This block joins the lower end of an exoskeleton's left drop link to the fore-and-aft pivot on which the leg swings sideways. Take the pivot axis at the block's front face as datum, with up along the link's lower end, whose foot leans 20° inboard, and outboard square to its flat. The link's flat inner side lies 9 mm outboard of the axis and ends 26 mm behind the front face. It has 6 mm dowels 7 mm back and 11 up, and 19 mm back and 12 down, and M6 screws 19 mm back and 11 up, and 7 mm back and 12 down. From the front come the pivot pin's 12 mm spigot, 5 mm long, its M8 screw, reaching 17 mm in, and an 8 mm stop dowel, 15.8 mm inboard and 11.5 below the axis, which needs a seat 11.5 mm deep and stands 8.5 mm out. A thrust washer, 30 mm across and 1.5 mm thick, bears on the front face round the pin. One leg's load is 490 N with up to 100 N·m. 150 are made a year.

Holes enter from two directions and must hold their positions, so this is a milled block of 7075, reamed and tapped in a jig.

It is 26 mm long, to end flush with the link. The outline is a flat against the link and a wing that reaches inboard and down to the stop dowel. Behind that dowel the wing carries nothing, so I cut it away and leave 15 mm, just enough for the blind seat and its drill point. The thrust washer reaches 15 mm from the axis, so 6 mm of it overhangs the flat; above, below and inboard the face carries it to its edge. The leg stands ahead of the pivot, so its load presses on the washer's top, not on the overhang.

The two link dowels stand 26 mm apart on a diagonal. 100 N·m in the link's plane puts 3.9 kN on each, or 80 MPa on a seat 6 mm wide and 8 mm deep. The M6 screws on the other diagonal clamp the joint. On the stop dowel, 19.5 mm from the axis, the same moment would be 5.1 kN, 102 MPa in shear. The swinging part bears on it about 5 mm off the front face, so bending counts for more: 26 N·m, or 510 MPa. A hardened dowel bears that; a soft one could yield, so it must be hardened. The pivot's seat is reamed 5.5 mm deep, so the spigot never bottoms, and the M8 thread runs right through.

The part in build123d (millimetres):

```python
"""Hip knuckle left: x outboard, y up along the link, z forward. The origin is on the pivot axis, 13 mm behind the front face."""

import math
from collections import namedtuple
from functools import cache
from build123d import *

PITCH = {3: 0.5, 4: 0.7, 5: 0.8, 6: 1, 8: 1.25}
SPIGOT_D = 12
PIVOT_SCREW = 8
SLEEVE_SPIGOT = 5
LEAD_IN = 0.4
SPIGOT_GAP = 0.5
PRESS = 0.02
KEY_D = 6
KNUCKLE_L, KNUCKLE_FLAT, KNUCKLE_EDGES, KNUCKLE_SCREWS, KNUCKLE_DOWELS = 26, 9, (-17.5, 16.5), ((-6, 11), (6, -12)), ((6, 11), (-6, -12))
KNUCKLE_STEP = (-8, -2)  # behind its stop dowel the knuckle is cut away
CAP_D = 45
HIP_STOP_D, HIP_STOP_R, HIP_STOP, HIP_STOP_DEEP = 8, 19.5, 216, 11.5  # the stop dowel: diameter, distance from the pivot axis, angle and depth of its seat
FLIP = Rot(180, 0, 0)


def polar(radius, angle, centre=(0, 0)):
    return centre[0] + radius * math.cos(math.radians(angle)), centre[1] + radius * math.sin(math.radians(angle))


def outline(corners):
    """A face from corners (x, y) or (x, y, radius)."""
    points, ends, edges = [Vector(c[0], c[1]) for c in corners], [], []
    for k, corner in enumerate(corners):
        here, radius = points[k], corner[2] if len(corner) > 2 else 0
        back, on = (points[k - 1] - here).normalized(), (points[(k + 1) % len(points)] - here).normalized()
        half = math.radians(back.get_angle(on)) / 2
        cut = radius / math.tan(half)
        ends.append((here + back * cut, here + (back + on).normalized() * (radius / math.sin(half) - radius), here + on * cut) if cut > 0.01 else (here, None, here))
    for k, (start, middle, end) in enumerate(ends):
        if (start - ends[k - 1][2]).dot(points[k] - points[k - 1]) <= 0:
            raise ValueError(f"the radii at {corners[k - 1]} and {corners[k]} overlap")
        edges.append(Edge.make_line(ends[k - 1][2], start))
        if middle is not None:
            edges.append(Edge.make_three_point_arc(start, middle, end))
    face = Face(Wire(edges))
    return face if face.normal_at().Z > 0 else -face


Bore = namedtuple("Bore", "place kind d depth through lead sink", defaults=[0, 0])  # place: on the face, z out of it


def piloted(place, d, depth, through=False):
    """Reamed, with a lead-in at its mouth."""
    return Bore(place, "ream", d, depth, through, 0, d + 2 * LEAD_IN)


def dowelled(place, d, depth, through=True):
    return (seat if through else piloted)(place, round(d - PRESS, 2), depth)


def seat(place, d, depth):
    """Reamed through a plate, with a lead-in on both faces."""
    return Bore(place, "ream", d, depth, True, LEAD_IN)


def tapped(place, d, depth, through=True):
    return Bore(place, "tap", d, depth, through)


def pilot_of(bore):
    """The drill that goes first, and how deep its full diameter goes."""
    d = {"ream": bore.d - (0.2 if bore.d <= 13 else 0.5), "tap": bore.d - PITCH.get(bore.d, 0), "drill": bore.d}[bore.kind]
    return round(d, 1), bore.depth + (0 if bore.through else 2 * PITCH[bore.d] if bore.kind == "tap" else 0.5 * (bore.kind == "ream"))


def drill(bores):
    for bore in bores:
        down = Plane(bore.place * FLIP)
        add(Solid.make_cylinder(bore.d / 2, bore.depth + 0.5 + 0.5 * bore.through, down.offset(-0.5)), mode=Mode.SUBTRACT)
        for face in (down, Plane(bore.place * Pos(0, 0, -bore.depth))) if bore.lead else ():
            add(Solid.make_cone(bore.d / 2 + bore.lead + 0.2, bore.d / 2 - 0.2, bore.lead + 0.4, face.offset(-0.2)), mode=Mode.SUBTRACT)
        if bore.sink:
            add(Solid.make_cone(bore.sink / 2, 1, bore.sink / 2 - 1, down), mode=Mode.SUBTRACT)
        if not bore.through:
            d, depth = pilot_of(bore)
            add(Solid.make_cylinder(d / 2, depth, down).fuse(Solid.make_cone(d / 2, 0, 0.3 * d, down.offset(depth))), mode=Mode.SUBTRACT)


def prism(corners, low, high, mode=Mode.ADD, on=Pos()):
    add(on * Solid.extrude(Pos(0, 0, low) * outline(corners), (0, 0, high - low)), mode=mode)


def box(x0, x1, y0, y1, radius=0):
    return [(x0, y0, radius), (x1, y0, radius), (x1, y1, radius), (x0, y1, radius)]


KNUCKLE_SIDE = [[Pos(KNUCKLE_FLAT, y, z) * Rot(0, 90, 0) for z, y in row] for row in (KNUCKLE_SCREWS, KNUCKLE_DOWELS)]
KNUCKLE_STOP = polar(HIP_STOP_R, HIP_STOP)
KNUCKLE_OUTLINE = [(KNUCKLE_FLAT, KNUCKLE_EDGES[1], 1), (-9, KNUCKLE_EDGES[1], 12), (-27, -19, 7), (KNUCKLE_FLAT, KNUCKLE_EDGES[0], 1)]
KNUCKLE_BORES = [piloted(Pos(0, 0, KNUCKLE_L / 2), SPIGOT_D, SLEEVE_SPIGOT + SPIGOT_GAP), tapped(Pos(0, 0, KNUCKLE_L / 2), PIVOT_SCREW, KNUCKLE_L),
                 dowelled(Pos(*KNUCKLE_STOP, KNUCKLE_L / 2), HIP_STOP_D, HIP_STOP_DEEP, False),
                 *(tapped(place, 6, 12, False) for place in KNUCKLE_SIDE[0]), *(dowelled(place, KEY_D, 8, False) for place in KNUCKLE_SIDE[1])]


@cache
def make_hip_knuckle():
    with BuildPart() as part:
        with BuildSketch():
            add(outline(KNUCKLE_OUTLINE))
        extrude(amount=KNUCKLE_L / 2, both=True)
        prism(box(-CAP_D, KNUCKLE_STEP[0], -CAP_D, CAP_D), -KNUCKLE_L, KNUCKLE_STEP[1], Mode.SUBTRACT)
        drill(KNUCKLE_BORES)
    return part.part


result = make_hip_knuckle()
```
